A small hand lever on a dividing head slides an index pin 6 mm in or out. This shaft joins the two. Distances run along the shaft from the pin's axis.

The pin is 10 mm in diameter, with a rack of module 0.6 and a 20 degree pressure angle. Its pitch line is 5.1 mm from the shaft's axis. The shaft goes in from one side, through a 12 mm bore that runs from the body's face at 46 mm to -7 mm. An M5 set screw enters the bore from the side at 17.5 mm and must retain the shaft. A wave washer, 12 x 18 mm, sits on the body's face; pressed to 0.9 mm, it pushes with 90 N, and its drag must keep the pin where it is put.

The lever has an M8 stud and ends 43 mm from the shaft's axis, where a hand pushes with 25 N. Another lever sweeps past at 62 mm. Oil and some chips get in. Allow for 1,500 a year.

The shaft must turn a push on the lever into 6 mm of pin travel, and stay put when let go. It is turned from 42CrMo4, with hobbed teeth, then hardened, because the small teeth take the whole push: 25 x 43 / 5.1 = 210 N.

Seventeen teeth of module 0.6 measure 11.4 mm over their tips, so they pass through the 12 mm bore. The stroke takes 6 / 5.1 rad, or 67 degrees. Behind them the shaft drops to 8 mm, below the 8.7 mm root, and the hob can run out.

A groove 5.5 mm wide takes the set screw. The washer pushes the 18 mm head outwards and draws the groove's inner wall against the screw. That gives drag and removes end play. The groove's 7.5 mm core is the thinnest section; 1.1 Nm twists it with only 13 MPa. Bending counts for more: the tooth force, 210 / cos 20° = 223 N, bends the shaft over the collar at 14 mm with 3.1 Nm, or 75 MPa in the core. Hardened 42CrMo4 bears several times that.

The head is tapped across for the lever and ends at 60 mm, 2 mm short of the other lever.

CAD program (build123d, mm):

```python
"""Pinion shaft. The drag washer under the head draws the groove's wall against the set screw."""

import math
from build123d import *

PLAY = 0.03
EDGE = 0.5
WIDTH = 91
SIDE = WIDTH / 2 + 0.5  # the body's face
PINION_HEAD = 18
PINION_END = 60
PINION_SCREW = 17.5
PINION_MODULE, PINION_TEETH, PINION_W, PINION_D, PINION_NECK, PINION_GROOVE = 0.6, 17, 10, 12, (8, 13), (7.5, 5.5)
DRAG_WASHER = (12.2, 18, 0.3, 0.9)  # bore, outside, sheet and fitted height; 1.3 high when free
LEVER_IN = 7
DIRECT_STUD = 8
DIRECT_LEVER = 30
BACKLASH = 0.05
PRESSURE = 20
FORE = Rot(0, 90, 0)


def polar(radius, angle):
    return radius * math.cos(math.radians(angle)), radius * math.sin(math.radians(angle))


def section(*corners):
    """Half section about Z; a corner is (diameter, z) or (diameter, z, chamfer)."""
    with BuildSketch(Plane.XZ) as sketch:
        Polygon(*[(d / 2, z) for d, z, *_ in corners], align=None)
        for d, z, *size in corners:
            if any(size):
                chamfer(sketch.vertices().sort_by_distance((d / 2, z))[0], *size)
    return sketch.sketch


def shaft(start, *steps, edge=EDGE):
    """Half section of a stepped shaft; a step is (diameter, end). Its outer edges are chamfered."""
    sizes, corners = [0, *(d for d, _ in steps), 0], [(0, start)]
    for before, (d, end), after in zip(sizes, steps, sizes[2:]):
        corners += [(d, start, edge * (d - before > 3 * edge)), (d, end, edge * (d - after > 3 * edge))]
        start = end
    return section(*corners, (0, start))


def gear(module, teeth, backlash):
    """Involute outline, with a tooth on +X."""
    pitch = module * teeth / 2
    base, root, tip = pitch * math.cos(math.radians(PRESSURE)), pitch - 1.25 * module, pitch + module
    roll = lambda r: math.degrees(math.tan(a := math.acos(min(base / r, 1))) - a)
    half = lambda r: 90 / teeth - math.degrees(backlash / 2 / pitch) + roll(pitch) - roll(r)
    radii = [root + (tip - root) * k / 6 for k in range(7)]
    with BuildSketch() as outline:
        with BuildLine():
            for a in (360 * k / teeth for k in range(teeth)):
                Spline([polar(r, a - half(r)) for r in radii])
                RadiusArc(polar(tip, a - half(tip)), polar(tip, a + half(tip)), -tip)
                Spline([polar(r, a + half(r)) for r in radii])
                RadiusArc(polar(root, a + half(root)), polar(root, a + 360 / teeth - half(root)), -root)
        make_face()
    return outline.face()


with BuildPart() as pinion:
    extrude(gear(PINION_MODULE, PINION_TEETH, BACKLASH), PINION_W / 2, both=True)
    (groove, width), wall = PINION_GROOVE, PINION_SCREW - 5 / 2
    revolve(shaft(0, PINION_NECK, (PINION_D - PLAY, wall), (groove, wall + width),
                  (PINION_D - PLAY, SIDE + DRAG_WASHER[3]), (PINION_HEAD, PINION_END)), Axis.Z)
    with Locations(Pos(0, 0, PINION_END - LEVER_IN) * Rot(0, 0, DIRECT_LEVER) * FORE):
        Cylinder(DIRECT_STUD / 2, PINION_HEAD, mode=Mode.SUBTRACT)

result = pinion.part
```
